When a spraying drone is folded for the van, one arm lies across its nose and one across its tail. Each needs something on the body that holds it without tools.

- Arm: carbon tube, 30 mm outside, about 0.9 kg with its motor. It swings in level and must go in and pull out by hand, several times a day.
- Body: a flat upright face. Take a point P on it, level with the tube's axis. The axis passes 49.1 mm from P, measured square to the tube. It runs at 9 degrees to the face, closer to the body toward the arm's hinge.
- Screws: two M3 into the face, 24 mm from P toward the hinge, one 11 mm below the axis and one 3 mm above it.
- It must not scratch through the tube.
- Sun, cold, mud and spray.
- Quantity: 3,000 a year.

Holding by a snap means a springy part, and 49 mm of reach means a stiff one. Glass-filled nylon, injection moulded as a ribbed bracket 12 mm thick, gives both.

The saddle is 30.25 mm across, and the mouth is 27.4 mm, at the face away from the hinge. The mould's draft makes both about 0.25 mm narrower at the face toward the hinge, so there each jaw has to give 1.4 mm as the tube passes. Two slits, 2 mm wide, run back beside the saddle and move the jaws' roots about 14 mm behind the tube's axis. Each jaw is then about 20 mm long and, at that face, 2.9 mm thick, and strains 1.5 x 2.9 x 1.4 / 20.4² = 1.5 %. That is high for daily use of this nylon, so it needs a cycle test. The mouth flares outward to guide the tube in.

Behind the jaws, pockets leave ribs of about 2.2 mm. The foot is cut at 9 degrees to sit flat, and a 3.5 mm flange reaches toward the hinge for the two screws.

The part in build123d (millimetres):

```python
"""End claw. Its origin is on the tube's axis, 49.1 mm square out from P; x away from the body, y up, z along the tube toward its hinge."""

import functools
import math
from build123d import *

MOTOR_X, MOTOR_Y = 330.5, 484  # arms open
ARM_ANGLE, ARM_LENGTH = 59, 394
SIDE_FOLD, END_FOLD = 141, 112  # swing of the arms that lie along the sides, and across nose and tail
DRAFT = 1
TUBE_D = 30
PIN_OFFSET = 24
RIB = 2.2
SUMP_NOSE = 160
CLAW_THICK, CLAW_MOUTH, CLAW_R, CLAW_SCREW_Z, CLAW_FOOT = 12, 27.4, 17.9, (-11, 3), 3.5
JAW_ROOT, JAW_INSIDE, JAW_SLIT = 14, 15.2, 2
END_CLAW_X = 66
CLAW_PAD = SUMP_NOSE + 0.6
ADD = Mode.ADD
CUT = Mode.SUBTRACT
ALONG_X = Plane((0, 0, 0), x_dir=(0, 1, 0), z_dir=(1, 0, 0))


def sin(degrees):
    return math.sin(math.radians(degrees))


def cos(degrees):
    return math.cos(math.radians(degrees))


def tan(degrees):
    return math.tan(math.radians(degrees))


ARM_FOOT = (MOTOR_X - ARM_LENGTH * cos(ARM_ANGLE), MOTOR_Y - ARM_LENGTH * sin(ARM_ANGLE))
CORNERS = [Pos(sx * ARM_FOOT[0], sy * ARM_FOOT[1]) * Rot(0, 0, angle) for sx, sy, angle in ((1, -1, -ARM_ANGLE), (1, 1, ARM_ANGLE), (-1, 1, 180 - ARM_ANGLE), (-1, -1, 180 + ARM_ANGLE))]
FOLDS = [SIDE_FOLD, END_FOLD, SIDE_FOLD, END_FOLD]
FOLDED = [corner * Pos(0, PIN_OFFSET) * Rot(0, 0, fold) * Pos(0, -PIN_OFFSET) for corner, fold in zip(CORNERS, FOLDS)]


def spot(place, x=0, y=0, z=0):
    """Where a point of a placed piece lies."""
    return (place * Pos(x, y, z)).position


def outline(points, r=0):
    """A flat face through the points, with corners of radius r; a point's third number is its own radius."""
    if sum(a[0] * b[1] - a[1] * b[0] for a, b in zip(points, [*points[1:], points[0]])) < 0:
        points = points[::-1]
    edges, corners = [], []
    for before, here, after in zip([points[-1], *points], points, [*points[1:], points[0]]):
        p, radius = Vector(here[:2]), here[2] if len(here) > 2 else r
        a, b = (Vector(before[:2]) - p).normalized(), (Vector(after[:2]) - p).normalized()
        half = a.get_angle(b) / 2
        corners.append((p + a * radius / tan(half), p + (a + b).normalized() * (radius / sin(half) - radius), p + b * radius / tan(half)) if radius else (p,))
    for here, after in zip(corners, [*corners[1:], corners[0]]):
        edges += [Edge.make_three_point_arc(*here)] * (len(here) > 1) if len(here) > 1 else []
        edges += [Edge.make_line(here[-1], after[0])] if (here[-1] - after[0]).length > 1e-6 else []
    return Face(Wire(edges))


def inset(points, by):
    """The same corners, with each side moved in by so much (one number, or one for each side)."""
    count = len(points)
    by = by if isinstance(by, (list, tuple)) else [by] * count
    hand = math.copysign(1, sum(a[0] * b[1] - a[1] * b[0] for a, b in zip(points, [*points[1:], points[0]])))
    ways = [(Vector(points[(k + 1) % count][:2]) - Vector(points[k][:2])).normalized() for k in range(count)]
    moved = []
    for k, point in enumerate(points):
        a, b = ways[k - 1], ways[k]
        p = Vector(point[:2]) + (b * by[k - 1] - a * by[k]) * hand / a.cross(b).Z
        moved.append((p.X, p.Y, *[max(r - by[k] * math.copysign(1, a.cross(b).Z * hand), 0.6) for r in point[2:]]))
    return moved


def oblong(x0, x1, y0, y1, r=0):
    return outline([(x0, y0), (x1, y0), (x1, y1), (x0, y1)], r)


def slot(a, b, width):
    """A bar with round ends, from centre a to centre b."""
    a, b = Vector(a[:2] if isinstance(a, tuple) else (a.X, a.Y)), Vector(b[:2] if isinstance(b, tuple) else (b.X, b.Y))
    way = (b - a).normalized() * width / 2
    side = Vector(-way.Y, way.X)
    return outline([tuple(p)[:2] for p in (a - way - side, b + way - side, b + way + side, a - way + side)], width / 2)


def raised(sketch, z0, z1, mode=ADD, draft=0, at=Plane.XY):
    """Extrudes the sketch from z0 to z1 of that plane; with draft it narrows toward z1."""
    if not draft:
        return extrude(at.location * Pos(0, 0, z0) * sketch, amount=z1 - z0, dir=at.z_dir, mode=mode)
    solid = Solid.extrude_taper(sketch, (0, 0, abs(z1 - z0)), draft)
    return add(at.location * Pos(0, 0, z0) * (solid if z1 > z0 else solid.mirror(Plane.XY)), mode=mode)


def pegs(d, places, z0, z1, mode=ADD, draft=0, at=Plane.XY):
    """Round bosses or holes of diameter d at z0; with draft they narrow toward z1."""
    length, made = abs(z1 - z0), []
    for x, y in places:
        foot = Plane(at.from_local_coords((x, y, z0)), x_dir=at.x_dir, z_dir=at.z_dir * math.copysign(1, z1 - z0))
        made.append(Solid.make_cone(d / 2, d / 2 - length * tan(draft), length, foot) if draft else Solid.make_cylinder(d / 2, length, foot))
    return add(made, mode=mode)


def rod(d, z0, z1, mode=ADD, draft=0, at=Plane.XY):
    return pegs(d, [(0, 0)], z0, z1, mode, draft, at)


def block(x0, x1, y0, y1, z0, z1, mode=ADD):
    return add(Solid.make_box(x1 - x0, y1 - y0, z1 - z0, Plane((x0, y0, z0))), mode=mode)


END_CLAW_SLANT = 180 - ARM_ANGLE - END_FOLD
CLAW_SCREW_AHEAD = CLAW_THICK + 12


def claw_seat(arm, point):
    """The place of the claw whose back stands at that point of the body, and its reach from there to the tube."""
    way = spot(arm, 1) - spot(arm)
    centre = spot(arm) + way * (Vector(point) - spot(arm)).dot(way)
    return Plane(centre, x_dir=centre - Vector(point), z_dir=-way).location, (centre - Vector(point)).length


END_CLAW, END_REACH = claw_seat(FOLDED[3], (END_CLAW_X, -CLAW_PAD, 0))


def claw_foot(reach, slant):
    """The plane that a claw stands on: x along the body toward the hinge, y down, z out of the body."""
    return Plane((-reach, 0, 0), x_dir=(sin(slant), 0, cos(slant)), z_dir=(cos(slant), 0, -sin(slant)))


def claw_top(reach):
    """The claw's face toward the hinge, which falls a little toward the jaws."""
    return Plane((-reach, 0, CLAW_THICK), x_dir=(cos(0.7), 0, -sin(0.7)), z_dir=(sin(0.7), 0, cos(0.7)))


def claw(reach, slant):
    """A lattice bracket with a saddle for the tube, and two springy jaws whose lips snap over it."""
    foot, tip, throat, low, high = claw_foot(reach, slant), 14, 6, CLAW_SCREW_Z[0] - 5, CLAW_SCREW_Z[1] + 6
    waist, jaw = -min(reach - 8, 44), CLAW_R + 0.1
    skin = [(-reach - 1, high), (waist, high + 1, 10), (-JAW_ROOT - 5, jaw, 8), (throat, jaw, 20), (tip, jaw + 2.2, 1), (tip, -jaw - 2.2, 1), (throat, -jaw, 20), (-JAW_ROOT - 5, -jaw, 8), (waist, low, 10), (-reach - 1, low)]
    mouth = outline([(x, side * (CLAW_MOUTH / 2 + flare)) for side in (1, -1) for x, flare in ((0, 0), (throat + 0.5, 0), (tip + 2, 3))[::side]])
    with BuildPart() as pockets:
        raised(outline(inset(skin, RIB + 0.2)), 0, CLAW_THICK, draft=DRAFT)
        block(-JAW_ROOT - 3.8, 30, -30, 30, 0, 20, CUT)
        raised(oblong(-30, 30, -30, 30), -5, CLAW_FOOT + 0.5, CUT, at=foot)
        for rib in [oblong(-reach, 0, -3.5 - RIB / 2, -3.5 + RIB / 2), *[oblong(x - RIB / 2, x + RIB / 2, -30, 30) for x in range(-31, -int(reach) + 12, -14)]]:
            raised(rib, CLAW_THICK, -0.1, CUT, DRAFT)
        raised(oblong(-JAW_ROOT - 4, 30, -30, 30), CLAW_THICK, -0.1, CUT, DRAFT)
    with BuildPart() as part:
        raised(outline(skin), CLAW_THICK, 0, draft=DRAFT)
        raised(oblong(-10, 100, -30, 30), 0, 5, CUT, at=claw_top(reach))
        raised(oblong(-30, 30, -30, 30), -5, 0, CUT, at=foot)
        raised(outline([(CLAW_THICK - 2, -high + 0.2), (CLAW_SCREW_AHEAD + 5, -high + 0.6, 2), (CLAW_SCREW_AHEAD + 5, -low - 0.6, 2), (CLAW_THICK - 2, -low - 0.2)]), 0, CLAW_FOOT, at=foot)
        add([pocket for pocket in pockets.part.solids() if pocket.volume > 60], mode=CUT)
        rod(TUBE_D + 0.25, -0.1, CLAW_THICK + 0.1, CUT, 0.6)
        for side in (-1, 1):
            y = side * (JAW_INSIDE - JAW_SLIT / 2)
            raised(slot((-JAW_ROOT, y), (-2, y), JAW_SLIT), -0.1, CLAW_THICK + 0.1, CUT, 0.6)
        raised(mouth, -0.1, CLAW_THICK + 0.1, CUT, 0.6)
        middle = foot.from_local_coords((CLAW_SCREW_AHEAD, 0, CLAW_FOOT / 2))
        pegs(3.8, [(z, middle.Z) for z in CLAW_SCREW_Z], middle.X - 4, middle.X + 4, CUT, at=ALONG_X)
    return part.part


@functools.cache
def make_end_claw():
    return claw(END_REACH, END_CLAW_SLANT)


result = make_end_claw()
```
